- Links a pencil's thin metal cap to its drive. Front face, z = 0, rests on the barrel's end.
- Drive bush: 7 mm journal to z = 1.4, then a head to z = 4.2 with 24 serrations (7.05 mm roots, 7.55 mm crests) and 0.6 mm ramps at both ends.
- The cap must click on, pull off at 4 to 15 N, drive at 20 N mm and slip before about 70 N mm.
- Clear inside: tube 6 mm to z = 32, ferrule 5.45 mm to z = 34, eraser 5 mm to z = 37.
- Cap's inside: 11.0 mm to z = 13, 10.7 at z = 22, 9.8 at z = 30, 7.8 at z = 41.3.
- Clip tongue, 0.46 × 4.4 mm, crosses the axis with its front face at z = 41.27 and must not swing. An M2 × 4 screw, head 4 × 1.6 mm, enters from inside and clamps it to a nut behind.
- Yearly need: 100,000.

A click fit that also slips wants a springy, low-friction plastic, so this is injection moulded acetal.

Four fingers, slit for 11.5 mm, carry a catch of 6.9 mm bore and one tooth each. To pass the 7.55 mm head each springs out 0.33 mm, with 0.55 mm free inside the cap. Taken as a flat leaf 1.25 mm thick, with the catch 10.5 mm from the slit's end, the strain is 1.5 × 1.25 × 0.33 / 10.5² = 0.56%; the curved section raises it. Catch and teeth end in ramps, so they leave both the bush and the core pin by springing. Slip torque and pull-off need testing.

Ten ribs on 11.1 mm crush 0.05 mm a side in the cap and centre the piece. Two drafted flats, 9.8 mm apart, keep the gate scars about 0.6 mm clear of the cap.

The end wall is 1.7 mm, with a 2.2 mm screw hole. Behind it a channel 4.5 mm wide and 0.4 mm deep holds the tongue, which stands slightly proud and is clamped.

The part in CadQuery (millimetres):

```python
"""Inner cap."""

import math
import cadquery as cq

EDGE, PLAY = 0.15, 0.1  # edge break; clearance of a running or slip fit
TIGHT = 0.05
DRAFT = 0.6  # degrees on moulded faces
SLOPE = math.tan(math.radians(DRAFT))
CONE_L = 16.3
BAND_L = 0.7
BARREL_AT = CONE_L + BAND_L
BARREL_L = 50.8
SPIGOT_L = 10.2
TEETH = 24
RAMP_L = 0.6
CAP_L = 54.5
CAP_D = 11.8
CAP_T = 0.4
CLIP_AT = 97.4
CLIP_OUT = 8.3
CLIP_TILT = 2
CLIP_T = 0.46
ARM_L = 8.5
BOW_R = 60
BOW = 5
ROOT_L = 7
KNEE_R = 1.4
ROOT_W = 4.4


def heading(degrees):
    """A unit step toward the crown (Y), leaning toward the axis (X is the radius)."""
    angle = math.radians(degrees)
    return cq.Vector(-math.sin(angle), math.cos(angle))


KNEE_END = (cq.Vector(CLIP_OUT, CLIP_AT) + heading(CLIP_TILT) * ARM_L + (heading(CLIP_TILT + 90) - heading(CLIP_TILT + BOW + 90)) * (BOW_R + CLIP_T)
            + heading(CLIP_TILT + BOW) * ROOT_L + (heading(CLIP_TILT + BOW + 90) - heading(180)) * (KNEE_R + CLIP_T))
NUT_AT = KNEE_END.y
TONGUE_AT = NUT_AT - CLIP_T
SCREW_HOLE = 2.2
CLUTCH_AT = BARREL_AT + BARREL_L + SPIGOT_L
INNER_D, HAUNCH_D, HAUNCH_Z, END_D = 10.8, 9.6, 30, 7.5
FINGERS, FINGER_D, FINGER_L, FINGER_GAP, ROOT_R = 4, 9.9, 12, 1.3, 0.4
FUNNEL_D, CATCH_D, CATCH_Z, CATCH_L, CLUTCH_BORE, TOOTH_L = 7.6, 6.9, 0.8, 0.3, 7.4, 2.5
POCKET_D, POCKET_Z, END_T, CHEEK_H = 5.4, 34.5, 1.7, 0.4  # room for the eraser, and the end wall with the tongue's channel
RIBS, RIB_R, RIB_L, RIB_CRUSH = 12, 0.5, 6, 0.05  # crush ribs centre it in the cap
GATE_AF = 9.8  # two flats, each in the place of a rib, keep the gates' scars 0.6 under the cap's wall
INNER_L = TONGUE_AT - CLUTCH_AT


def turned(*points):
    """A solid of revolution about Z, from (diameter, z) points."""
    return cq.Workplane("XZ").polyline([(d / 2, z) for d, z in points]).close().revolve(360, (0, 0, 0), (0, 1, 0))


def trapezoid(width, height):
    """The corners of an outline that stands on X and narrows upward by the draft."""
    top = width - 2 * SLOPE * height
    return [(-width / 2, 0), (width / 2, 0), (top / 2, height), (-top / 2, height)]


def serration(teeth, root_d, crest_d):
    """The corners of a serrated outline, with a root on X."""
    corners = []
    for k in range(2 * teeth):
        r, angle = (crest_d if k % 2 else root_d) / 2, math.pi * k / teeth
        corners.append((r * math.cos(angle), r * math.sin(angle)))
    return corners


def rims(part, d):
    """The round edges of diameter d, front to rear."""
    return part.edges("%CIRCLE").filter(lambda e: math.isclose(2 * e.radius(), d)).sort(lambda e: e.Center().z)


def gate_flats():
    """The slab between the inner cap's two drafted flats."""
    return (
        cq.Workplane("YZ", origin=(-CAP_D, 0, 0))
        .polyline(trapezoid(GATE_AF + 2 * SLOPE * FINGER_L, CAP_L))
        .close()
        .extrude(2 * CAP_D)
    )


def finger_tooth():
    """The tooth of a finger. Its rear end is a ramp like the catch's, so that it springs off the core pin and hooks on nothing."""
    end = CATCH_Z + CATCH_L + TOOTH_L
    point, (x, y) = serration(TEETH, CATCH_D + TIGHT, CLUTCH_BORE + TIGHT)[:2]
    return (
        cq.Workplane("XY", origin=(0, 0, CATCH_Z + CATCH_L))
        .polyline([point, (x, -y), (FUNNEL_D / 2, 0), (x, y)])
        .close()
        .extrude(TOOTH_L + RAMP_L)
        .cut(turned((0, end), (CATCH_D, end), (CLUTCH_BORE, end + RAMP_L), (0, end + RAMP_L)))
    )


bore_z, end = CATCH_Z + CATCH_L + RAMP_L, INNER_L - END_T

inner = turned((0, 0), (FINGER_D - 4 * EDGE, 0), (FINGER_D, 2 * EDGE), (FINGER_D, FINGER_L), (INNER_D, FINGER_L), (HAUNCH_D, HAUNCH_Z),
               (END_D, INNER_L + CHEEK_H), (0, INNER_L + CHEEK_H))
inner = rims(inner, FINGER_D)[-1].fillet(ROOT_R)

ribs = (
    cq.Workplane("XY", origin=(0, 0, FINGER_L))
    .polarArray(CAP_D / 2 - CAP_T + RIB_CRUSH - RIB_R, 0, 360, RIBS)
    .circle(RIB_R)
    .extrude(RIB_L, taper=DRAFT)
)
inner = inner.union(ribs).intersect(gate_flats())

bore = turned((0, 0), (FUNNEL_D, 0), (CATCH_D, CATCH_Z), (CATCH_D, CATCH_Z + CATCH_L), (CLUTCH_BORE, bore_z),
              (CLUTCH_BORE - 2 * SLOPE * (POCKET_Z - bore_z), POCKET_Z), (POCKET_D, POCKET_Z + END_T), (POCKET_D - PLAY, end), (0, end))
inner = inner.cut(bore)
inner = rims(inner, POCKET_D - PLAY).fillet(ROOT_R)

tooth = finger_tooth()
for k in range(FINGERS):
    inner = inner.union(tooth.rotate((0, 0, 0), (0, 0, 1), k * 360 / FINGERS))

# each slit runs right across, between two pairs of fingers
slit = (
    cq.Workplane("XZ", origin=(0, FINGER_D, 0))
    .polyline(trapezoid(FINGER_GAP, FINGER_L - ROOT_R - PLAY))
    .close()
    .extrude(2 * FINGER_D)
    .edges("|Y and >Z")
    .fillet(ROOT_R)
)
for k in range(FINGERS // 2):
    inner = inner.cut(slit.rotate((0, 0, 0), (0, 0, 1), (k + 0.5) * 360 / FINGERS))

channel = cq.Workplane("XY", origin=(0, 0, INNER_L)).box(CAP_D, ROOT_W + PLAY, CHEEK_H, centered=(True, True, False))
screw_hole = cq.Workplane("XY", origin=(0, 0, end)).circle(SCREW_HOLE / 2).extrude(INNER_L - end)
inner = inner.cut(channel).cut(screw_hole)

result = inner
```
